We need a bracket behind the barrel's rear cup that does two jobs: it keeps a friction clip in place on the plunger rod, and it seats the return spring. Measure from the rod's axis at the cup's back face.

The rod is 5.9 mm. The clip is 6 mm long along the rod, straddles it and is pushed on from above; its tips end 7.2 mm below the axis, and their corners are rounded to 2 mm. It should float 0.3 to 0.5 mm along the rod. The spring, 7.8 mm outside and 6.6 mm inside, sits behind the clip, and its seat may be at most 9 mm behind the cup. The cup's back is flat out to a radius of 23.9 mm and is 1.5 mm steel. The handle's walls stand 19.3 mm apart.

Clip and spring together push with less than 50 N. The bracket is painted with the frame. 300,000 a year.

The clip comes in from above, so the bracket has to hold on from below and leave the top open. A stepped strip does this: a foot flat on the cup, a step under the clip's tips, and an upright web behind the clip.

The web's front face stands 6.55 mm from the cup, which gives the 6 mm clip 0.55 mm of float before painting. Its back face, at 8.05 mm, seats the spring. The 6.5 mm hole clears the rod even when painted, and is still smaller than the spring's 6.6 mm bore, so the end coil has a full seat.

The pocket is drawn wide enough for its paint. About 0.075 mm on the cup and as much on the web leave the clip 0.55 - 0.15 = 0.4 mm of float, in the middle of what is allowed. With the web at 6.4 mm, only 0.25 mm would be left, 0.05 mm short of the least allowed. The spring's seat is still within its 9 mm.

The load is small. 50 N at the rod, about 16 mm above the middle of the foot, gives 50 × 16/5.25 = 152 MPa in a strip 14 × 1.5 mm, so mild steel S235 is enough. It is stamped and folded in a progressive die. The foot runs down to 22 mm below the axis, which leaves a flat of about 12 × 14 mm for a spot weld, and its rounded corners stay on the flat of the cup.

CAD program (OpenSCAD, mm):

```openscad
// Retainer. Its foot is welded to the rear cup, its step is the floor of the clip's pocket, and its web seats the spring.

$fn = 96;

CLIP_W = 6;
CLIP_WAIST = -3.5;
CLIP_TIP = 4.5;
CLIP_FLARE = 35;
CLIP_FLOAT = 0.55;  // in its pocket, before painting, which leaves 0.4
RETAINER_W = 14;
RETAINER_T = 1.5;
RETAINER_TOP = 8;
RETAINER_FOOT = -22;
RETAINER_HOLE_D = 6.5;
POCKET_Z = CLIP_WAIST - CLIP_TIP * cos(CLIP_FLARE);
RETAINER_X = CLIP_W + CLIP_FLOAT;
SPRING_X = RETAINER_X + RETAINER_T;

t = RETAINER_T;
eps = 0.01;

function arc(c, r, from, to, n = $fn / 4) =
    [for (i = [0:n]) let (a = from + (to - from) * i / n) c + r * [cos(a), sin(a)]];

// Side view of the bent strip, a little long at both ends
module step() {
    foot_bend = [2 * t, POCKET_Z - 2 * t];
    web_bend = [RETAINER_X - t, POCKET_Z + t];
    polygon(concat(
        [[0, RETAINER_FOOT - eps]],
        arc(foot_bend, 2 * t, 180, 90),
        arc(web_bend, t, -90, 0),
        [[RETAINER_X, RETAINER_TOP + eps], [SPRING_X, RETAINER_TOP + eps]],
        arc(web_bend, 2 * t, 0, -90),
        arc(foot_bend, t, 90, 180),
        [[t, RETAINER_FOOT - eps]]
    ));
}

// Front view, with rounded corners and the hole in the web
module outline() {
    difference() {
        offset(r = 2 * t) offset(delta = -2 * t)
            translate([-RETAINER_W / 2, RETAINER_FOOT])
                square([RETAINER_W, RETAINER_TOP - RETAINER_FOOT]);
        circle(d = RETAINER_HOLE_D);
    }
}

module retainer() {
    intersection() {
        rotate([90, 0, 0])
            linear_extrude(RETAINER_W + 2 * eps, center = true)
                step();
        translate([-eps, 0, 0])
            rotate([90, 0, 90])
                linear_extrude(SPRING_X + 2 * eps)
                    outline();
    }
}

retainer();
```
